Each leg of a small robot can roll sideways at the hip, and for the left leg this part holds the servo (22.8 x 12.2 x 28.5 mm, 0.22 N m at stall) that does it. Put the datum on the roll axis at the bottom of the servo's case, x left, y back, z up: the output points forward and the long end up, and the leg's fork leaves y -29 to 4.7 free round it, with a pivot sleeve behind, 3 mm across and 2 mm long. In front of y -29 the fork stays below z 10. The part mounts on the leg yoke's side face at x -10.8, which has pilot holes for 2 x 8 mm screws at y -27.5 and -7.5, z 19.7. At y 3.5, z 20 a screw's head, 5 mm across, stands 2.1 mm out of that face. Above, the wing's frame comes down to z 24, and at x 4.8, y -16.5 a 5 mm screw's head hangs from it to z 21.9. If the robot comes down on one foot, 8.4 N pushes up at x 10.6, on a sole 131 mm below the axis. The annual number is 20, for use indoors.

Landing on one foot is the case that sizes the mounting. The force acts 21.4 mm from the yoke's face and makes 0.18 N m. A foot that catches as it lands is pushed sideways too, until the servo gives way at 0.22 N m. The upward push already takes 0.09 N m of that, so 1 N at the sole is enough; it acts 154 mm below the flange's upper edge and adds 0.15 N m. The flange tips about this edge, only 3.5 mm above the screws, so 0.33 N m pulls each of the two screws with about 48 N. They pass a 3.2 mm flange and keep 4.8 mm of thread in the yoke, 3.2 mm of it behind the point. At 10 MPa of shear in the yoke's ABS that holds about 200 N.

The servo sits against a 4.4 mm floor between two lips, and one screw holds its upper tab. The same floor takes the pivot screw in line with the output, so the leg is held at both ends. Behind the servo the floor is hollow, with a 1.6 mm skin.

A full post under the upper tab would cover the rear mounting screw. I cut its rear part away and carry the tab on two side webs, which leaves the screw's head in the open. The piece is an ABS filament print with the servo's floor on the bed.

The part in FreeCAD (millimetres):

```python
"""Left roll cradle, drawn from the robot's waist pivot: the brief's datum lies at (33.6, 44.5, -36), and the axes point the same ways."""

import FreeCAD as App
import Part
from FreeCAD import Vector

X, Y, Z = Vector(1, 0, 0), Vector(0, 1, 0), Vector(0, 0, 1)
FAR = 200  # past every face of a piece


def both(half):
    return (-half, half)


PILOT = 1.6
CLEAR = 2.2
LEAD_IN = 0.3
END_FLOAT = 0.1
IDLER_SLEEVE, LONG_SLEEVE = 2, 5.5
CASE_X = (-6, 16.8)
CASE_HALF = 6.1
TAB_X, TAB_Z, TAB_HOLES = (-10.7, 21.5), (17.6, 20), (-8.6, 19.4)
SERVO_FIT, CRADLE_HALF, CRADLE_FLOOR, CRADLE_LIP = 0.15, 7.7, 4.4, 4
POCKET_HALF, POCKET_START, POCKET_TOP, BOX_SKIN = 4.6, 3.5, 10, 1.6  # under and beyond the servo
TAB_SCREW = Vector(TAB_HOLES[1], 0, TAB_Z[1])
IDLER_SCREW = Vector(0, 0, -CRADLE_FLOOR - IDLER_SLEEVE)
PELVIS_HALF = 17.4
YOKE_X = (17.8, PELVIS_HALF + LONG_SLEEVE - END_FLOAT)
# The servo's output faces -Y, and its case runs up along Z
HIP_ROLL_SEAT = App.Placement(Vector(33.6, 44.5, -36), App.Rotation(Z, -X, -Y, "ZXY"))
CRADLE_FLANGE, FLANGE_THICK = [(13, -12.8, 2), (41, -12.8), (44.5, -20), (48.9, -20), (48.9, -34), (29, -34), (24, -25), (13, -25, 2)], 3.2
CRADLE_SCREWS = [Vector(YOKE_X[1] + FLANGE_THICK, y, -16.3) for y in (17, 37)]


def block(x, y, z):
    corner = Vector(min(x), min(y), min(z))
    return Part.makeBox(abs(x[1] - x[0]), abs(y[1] - y[0]), abs(z[1] - z[0]), corner)


def prism(axis, outline, span):
    """An outline of (u, v) or (u, v, corner radius), extruded along an axis."""
    def point(u, v, w):
        return {"x": Vector(w, u, v), "y": Vector(u, w, v), "z": Vector(u, v, w)}[axis]

    start, end = span
    points = [point(p[0], p[1], start) for p in outline]
    solid = Part.Face(Part.makePolygon(points + points[:1])).extrude(point(0, 0, end - start))
    for u, v, radius in (p for p in outline if len(p) == 3):
        middle = point(u, v, (start + end) / 2)
        corner = [e for e in solid.Edges if e.CenterOfMass.distanceToPoint(middle) < 1e-3]
        solid = solid.makeFillet(radius, corner)
    return solid


def cut_pilot(piece, head, down, grip, length):
    """Pilot hole with a lead-in, for a screw that passes through grip first."""
    start = head + down * grip
    piece = piece.cut(Part.makeCylinder(PILOT / 2, length + 0.8 - grip, start, down))
    return piece.cut(Part.makeCone(PILOT / 2 + LEAD_IN, PILOT / 2, LEAD_IN, start, down))


def cut_servo_pocket(piece, near):
    """Room for a servo, open at its lead's end, with the pilot for its tab screw."""
    half = CASE_HALF + SERVO_FIT
    end, top = CASE_X[1] + SERVO_FIT, TAB_Z[0]
    piece = piece.cut(prism("y", [(near, 0), (end, 0), (end, top - LEAD_IN), (end + LEAD_IN, top), (near, top)], both(half)))
    return cut_pilot(piece, TAB_SCREW, -Z, TAB_Z[1] - TAB_Z[0], 8)


def add_cradle(piece, end):
    """Floor, two lips with a lead-in, and the post that carries a servo's far tab."""
    half, lip, mouth = CRADLE_HALF, CRADLE_LIP, CASE_HALF + SERVO_FIT + LEAD_IN
    piece = piece.fuse(prism("z", [(-half, -half, half - 0.2), (end, -half), (end, half), (-half, half, half - 0.2)], (-CRADLE_FLOOR, lip)))
    piece = piece.fuse(block((CASE_X[1], end), both(half), (0, TAB_Z[0]))).removeSplitter()
    piece = piece.cut(block((-half, -4), both(half), (0, lip)))
    piece = cut_servo_pocket(piece, -half)
    piece = piece.cut(prism("x", [(-mouth, lip), (mouth, lip), (mouth - LEAD_IN, lip - LEAD_IN), (LEAD_IN - mouth, lip - LEAD_IN)], (-half, CASE_X[1])))
    return cut_pilot(piece, IDLER_SCREW, Z, IDLER_SLEEVE, 6)


def cradle_pocket(end):
    """Hollows a cradle's floor and post, behind the servo."""
    return block((POCKET_START, end), both(POCKET_HALF), (BOX_SKIN - CRADLE_FLOOR, POCKET_TOP))


def make_left_roll_cradle():
    flange = prism("x", CRADLE_FLANGE, (YOKE_X[1], YOKE_X[1] + FLANGE_THICK))
    # The cradle is worked in the servo's own frame
    piece = flange.transformed(HIP_ROLL_SEAT.inverse().toMatrix())
    piece = add_cradle(piece, end=TAB_X[1])
    piece = piece.cut(block((CASE_X[1] + SERVO_FIT, FAR), both(CRADLE_HALF), (-CRADLE_FLOOR, 11.4)))
    for s in (1, -1):
        piece = piece.fuse(block((CASE_X[1] - 2, CASE_X[1] + SERVO_FIT), (s * (CASE_HALF + SERVO_FIT), s * CRADLE_HALF), (-CRADLE_FLOOR, TAB_Z[0])))
    piece = piece.removeSplitter()
    piece = piece.cut(cradle_pocket(CASE_X[1] - 2))
    piece = piece.transformed(HIP_ROLL_SEAT.toMatrix())
    for screw in CRADLE_SCREWS:
        piece = piece.cut(Part.makeCylinder(CLEAR / 2, FLANGE_THICK, screw, -X))
    return piece.removeSplitter()


result = make_left_roll_cradle()
Part.show(result)
```
